A robot's forearm swings between the two ears of a fork. One short axle enters through each ear and carries a taper roller bearing in the forearm.

Distances run outward from the fork's mid-plane.
- Ear: 80 mm bore from 86 to 163, six M8 threads at radius 56 in its outer face.
- Bearing 30211: 55 mm bore, inner ring from 48 to 68.75. Its preload is set by moving the axle in or out by tenths of a millimetre.
- A lip seal for 80 mm runs at about 77.
- A cover bears on the axle's outer end at 171 and is pulled on by a central M16 screw. Its recess is 140 mm wide.
- The axle goes in last, with the forearm already in place.
- Load: 40 kN radial at peak, swinging; the tapered bearing turns it into a further 14 kN outward along the axle.
- Two per robot, 2,000 a year.

Bearing and ear set both diameters: 55 mm inside and 80 mm outside. At the step between them 40 kN acts on a lever of about 12 mm, which gives 480,000 / 16,300 = 29 MPa. The load is easy, but the seats must neither wear nor fret. Against wear I turn the part from heat-treated 42CrMo4 and grind both diameters where bearing and seal sit.

The step at 68.75 mm pushes on the bearing's inner ring. A flange 136 mm wide closes on the ear with 0.5 mm left under it for shims, which set the preload. Six M8 screws hold it against the outward push, 2.3 kN each; they are countersunk, so nothing stands in the cover's way.

The 55 mm end slides in its ring. A sliding seat can fret however hard and smooth it is, so this end goes in with anti-fretting paste. Its nose starts at 52 mm and widens over 5 mm, so it finds and lifts a ring that hangs slightly low. The M16 thread for the cover is 28 mm deep and also takes a puller.

The part in CadQuery (millimetres):

```python
"""Elbow trunnion."""

import math
import cadquery as cq

PITCH = 2  # M16, ISO 261
CLEARANCE = 9  # M8, ISO 273
SUNK_HEAD = 2.24  # ISO 10642: head over thread
T30211_BORE, T30211_WIDTH = 55, 22.75  # from the data sheets
FIT = 0.02
SEAT = 0.006
SHIM = 0.5  # nominal; shims are picked in steps of 0.05 at assembly
POINT = 118  # drill point

FORK_HALF = 163
TRUNNION_D, TRUNNION_BOLTS = 80, 56
CUP_X = 46
CONE_X = CUP_X + T30211_WIDTH
TRUNNION_R, TRUNNION_NOSE = T30211_BORE / 2 - SEAT, CUP_X - 4
BODY_R = TRUNNION_D / 2 - FIT
TOP = FORK_HALF + 8

# The half section, with its chamfers
TRUNNION = [
    (0, TRUNNION_NOSE),
    (TRUNNION_R - 1.5, TRUNNION_NOSE),
    (TRUNNION_R - 0.3, CUP_X + 1),
    (TRUNNION_R, CUP_X + 1.3),
    (TRUNNION_R, CONE_X),
    (BODY_R - 2, CONE_X),
    (BODY_R, CONE_X + 2),
    (BODY_R, FORK_HALF + SHIM),
    (68, FORK_HALF + SHIM),
    (68, TOP - 1),
    (68 - 1, TOP),
    (0, TOP),
]

# M16 thread, plain, at its major diameter, 28 deep
THREAD_R, THREAD_DEPTH = 16 / 2, 28
DRILL_R, DRILL_DEPTH = (16 - PITCH) / 2, THREAD_DEPTH + 3 * PITCH
TRUNNION_THREAD = [
    (0, TOP),
    (THREAD_R, TOP),
    (THREAD_R, TOP - THREAD_DEPTH),
    (DRILL_R, TOP - THREAD_DEPTH),
    (DRILL_R, TOP - DRILL_DEPTH),
    (0, TOP - DRILL_DEPTH - DRILL_R / math.tan(math.radians(POINT / 2))),
]

trunnion = cq.Workplane("XZ").polyline(TRUNNION).close().revolve(360, (0, 0), (0, 1))
thread = cq.Workplane("XZ").polyline(TRUNNION_THREAD).close().revolve(360, (0, 0), (0, 1))

# Clearance holes for countersunk M8 screws
result = (
    trunnion.faces(">Z")
    .workplane(origin=(0, 0, TOP))
    .polarArray(TRUNNION_BOLTS, 0, 360, 6)
    .cskHole(CLEARANCE, SUNK_HEAD * 8, 90)
    .cut(thread)
)
```
